Four microphones on a circuit board listen through 3 mm channels in a plastic holder, and sound must not leak from one channel to the next or in from the loudspeakers behind. The holder's face is 140 x 16 mm; measured along it from the middle, the channels lie at ±15.75 and ±47.25 mm, and 6 mm screw bosses at -62, 0 and 62 mm hold the board 2 mm off the face. This piece fills that gap, 60 times a year, in a dry indoor housing.

The gap is fixed by the bosses, so the seal has to be something soft that is thicker than 2 mm. I use 3 mm soft closed-cell EPDM foam; open cells would let the sound through from channel to channel and from behind. The screws squeeze it by a third, which keeps it pressed on both faces even if the board bows a little, and the bosses stop anyone from crushing it.

One strip covers the holder's whole face, 140 x 16 with 3 mm corners, because a single piece is easier to place than four small rings. Its sound holes are 3 mm, the same as the channels, so there is no step where they meet. Between a sound hole and the nearest boss hole at least 9 mm of foam remains, and 6.5 mm to the long edges. The boss holes are 7 mm, which leaves 0.5 mm all round and lets the strip lie flat. It is laser-cut from sheet without a die.

The part in FreeCAD (millimetres):

```python
"""Microphone seal."""

import FreeCAD as App
import Part
from FreeCAD import Vector

MIC_Z = -179
MIC_PITCH = 31.5
MIC_HOLES = (-62, 0, 62)
SEAL_T = 3


def holes(points, d):
    return [Part.makeCylinder(d / 2, SEAL_T + 2, Vector(x, y, -1)) for x, y in points]


MICS = [((k - 1.5) * MIC_PITCH, MIC_Z) for k in range(4)]
MIC_PORTS = [(x, 0) for x, z in MICS]
MIC_SCREWS = [(x, 0) for x in MIC_HOLES]
MIC_SEAL = (4 * MIC_PITCH + 14, 16)
MIC_BOSS = 6

length, width = MIC_SEAL
seal = Part.makeBox(length, width, SEAL_T, Vector(-length / 2, -width / 2, 0))
corners = [e for e in seal.Edges if e.BoundBox.ZLength > SEAL_T / 2]
seal = seal.makeFillet(3, corners)
seal = seal.cut(holes(MIC_SCREWS, MIC_BOSS + 1) + holes(MIC_PORTS, 3))

result = seal
Part.show(result)
```
